Inside a pool cleaner's leaning housing, this tube leads a pulsing column of water up to the hose connector, while suction passes down the space round it. Zero is the upper edge of a 45° seat cone in the body, 44 mm across there and 41 mm at -1.5 mm. A pipe of 28 mm outside and 25 mm inside diameter comes up from below and ends at 38.5 mm; a valve cassette ends at -2.5 mm, open and 49 mm wide inside, and the valve in it ends at -4 mm. The housing's bore narrows to 46 mm just under a bearing, whose lower end is at 225 mm. Above that the connector's 38 mm bore turns round the tube, and the column should be led to about 255 mm. Flow is 60 to 100 l/min, stopped about eight times a second. The tube must lift out at the top for rinsing, once a screwed collar, the connector and the bearing are off. It sits in the shade, in chlorinated water; 40,000 a year.

Shaded from the sun, the tube can be ABS, injection-moulded in one piece, in a mould of two halves with one core for the bore and one for the socket.

The bore starts at 25 mm, flush with the pipe, and widens by 0.5° a side to 28.7 mm at the top, so the long core draws. The wall is 1.6 mm, save at the step above the socket, where it thickens to 3.4 mm; that ring cools last and may sink a little, but nothing bears on it. The socket takes the pipe with 0.2 mm a side and 2.5 mm to spare at its end, so the pipe never lifts the tube off its seat.

Four coned feet centre the tube on the seat. Four more fins, 24 mm long, steady it under the bearing and stop 0.8 mm short of it, which limits rattle at each beat. All are 45.6 mm across and so pass the 46 mm bore. Being thin, they leave the space between them to the suction. At the top the tube is 32 mm across and stands 3 mm clear of the turning connector.

The 0.8 mm under the bearing allows for shrinkage. If that strays by 0.1%, a length of 225 mm changes by 0.225 mm, in the tube and again in the housing, 0.45 mm together. A gap of 0.3 mm could then close, and the fins would hold the bearing off its seat; of 0.8 mm, 0.35 mm is left.

CAD program (CadQuery, mm):

```python
"""Inner tube. Z runs up the tube; the brief's zero, the upper edge of the seat cone, is at Z = 172.5."""

import math
import cadquery as cq

DRAFT = math.tan(math.radians(0.6))
SHOULDER_TOP = 172.5
SHOULDER_R = 20.5
SHOULDER_CONE = 1.5
HOUSING_TOP = 429.5
HOUSING_BORE_TAPER = math.tan(math.radians(0.5))
BUSH_LENGTH = 32
PIPE_D = 28
PIPE_WALL = 1.5
PIPE_LOW = 151
PIPE_LENGTH = 60
PIPE_PLAY, PIPE_END_PLAY = 0.2, 2.5  # in the inner tube's socket
TUBE_LOW, TUBE_TOP, TUBE_WALL = 169.5, 428, 1.6
SPACER_R, SPACER_LENGTH, TUBE_END_PLAY = 22.8, 24, 0.8  # with collar and bearing off, the inner tube lifts out through the housing's top; the end play allows for shrinkage


CONE_LOW = SHOULDER_TOP - SHOULDER_CONE
BUSH_LOW = HOUSING_TOP - BUSH_LENGTH
SOCKET_END = PIPE_LOW + PIPE_LENGTH + PIPE_END_PLAY
TUBE_MOUTH_R = PIPE_D / 2 + PIPE_PLAY + (SOCKET_END - TUBE_LOW) * DRAFT
TUBE_SOCKET = [(TUBE_MOUTH_R + 0.8, TUBE_LOW), (TUBE_MOUTH_R, TUBE_LOW + 1.5), (PIPE_D / 2 + PIPE_PLAY, SOCKET_END), (PIPE_D / 2 - PIPE_WALL, SOCKET_END)]
TUBE_TOP_R = PIPE_D / 2 - PIPE_WALL + (TUBE_TOP - SOCKET_END) * HOUSING_BORE_TAPER


def spacers(corners):
    """Four fins of this outline round the inner tube; the suction passes between them."""
    plan = [(PIPE_D / 2, -1), (SPACER_R + 1, -0.8), (SPACER_R + 1, 0.8), (PIPE_D / 2, 1)]
    fin = (
        cq.Workplane("XZ").polyline(corners).close().extrude(1.5, both=True)
        .intersect(cq.Workplane("XY").polyline(plan).close().extrude(TUBE_TOP))
        .intersect(cq.Workplane("XY").circle(SPACER_R).extrude(TUBE_TOP))
    )
    fins = fin
    for k in range(1, 4):
        fins = fins.union(fin.rotate((0, 0, 0), (0, 0, 1), 90 * k))
    return fins


socket_r, tip, top = TUBE_MOUTH_R + TUBE_WALL, SPACER_R + 0.5, BUSH_LOW - TUBE_END_PLAY
tube = (
    cq.Workplane("XZ")
    .polyline([*TUBE_SOCKET, (TUBE_TOP_R, TUBE_TOP), (TUBE_TOP_R + TUBE_WALL, TUBE_TOP), (PIPE_D / 2 - PIPE_WALL + TUBE_WALL, SOCKET_END + 6),
               (socket_r - 0.4, SOCKET_END + 1), (socket_r, TUBE_LOW)])
    .close()
    .revolve(360, (0, 0, 0), (0, 1, 0))
)
cone = [(SHOULDER_R + z - CONE_LOW - 0.02, z) for z in (TUBE_LOW, CONE_LOW + tip - SHOULDER_R)]
feet = spacers([(socket_r - 0.7, TUBE_LOW), *cone, (tip, TUBE_LOW + 8), (socket_r - 0.7, TUBE_LOW + SPACER_LENGTH)])  # in the shoulder's cone
upper = spacers([(TUBE_TOP_R + 0.4, top - SPACER_LENGTH), (tip, top - 8), (tip, top), (TUBE_TOP_R + 0.4, top + 0.2)])  # in the housing's seat, under the bearing

result = tube.union(feet).union(upper)
```
